The robot's eyes should glow softly as a ring around a black pupil. I need the glowing part.

Datum: the point where the eye's axis meets the face's outer surface; depths run inward. The face is a 2.5 mm shell with a radius of about 122 mm and a 38 mm hole for each eye. The pupil is a black plug, 20.9 mm across, sitting from 2.5 to 10.5 mm deep. A round circuit board, 38 mm across, lies behind at 17 mm and carries three small lamps near its middle. Its two 2.2 mm holes, 15 mm either side of the axis, take M2 × 6 screws. No lamp may show as a bright spot, and the eye must not be pushed out or in by a finger from the front. Two eyes each on 120 robots a year.

Opal acrylic spreads the light, so the ring itself is the lampshade. It is turned and bored from rod, then tapped.

A 21 mm bore runs right through. The pupil plugs its front, and the 6.5 mm left behind it is a small chamber for the lamps. The bore has no step behind the pupil, so the pupil is glued in all round; otherwise a finger would push it back onto the lamps. Their light can only leave through the ring, so no lamp is seen directly. The front is dished from 1 mm deep at the outside to 6 mm at the pupil, which gives the eye its shape.

The ring is 37.8 mm across in the 38 mm hole. Behind the shell a collar of 41.8 mm keeps it from coming out forward, and glue on that collar holds it against a finger. The collar starts 5 mm deep, because the curved shell's inner face lies about 4.3 mm deep there.

Two M2 threads, 7 mm deep from the back, hold the board.

The model, in CadQuery:

```python
"""Eye ring. z = 0 touches the face's surface."""

import cadquery as cq

EYE_D = 38
PUPIL_D = 21
EYE_DEPTH = 17
EYE_SCREW = 15

EYE_SCREWS = ((0, EYE_SCREW), (0, -EYE_SCREW))

r = EYE_D / 2 - 0.1
ring = (
    cq.Workplane("XZ")
    .polyline([
        (PUPIL_D / 2, -6),
        (r - 1.5, -1),
        (r, -1),
        (r, -5),
        (r + 2, -5),
        (r + 2, -EYE_DEPTH),
        (PUPIL_D / 2, -EYE_DEPTH),
    ])
    .close()
    .revolve(360, (0, 0), (0, 1))
)
screw_holes = (
    cq.Workplane("XY", origin=(0, 0, -EYE_DEPTH))
    .pushPoints(EYE_SCREWS)
    .circle(2 / 2)
    .extrude(7)
)

result = ring.cut(screw_holes)
```
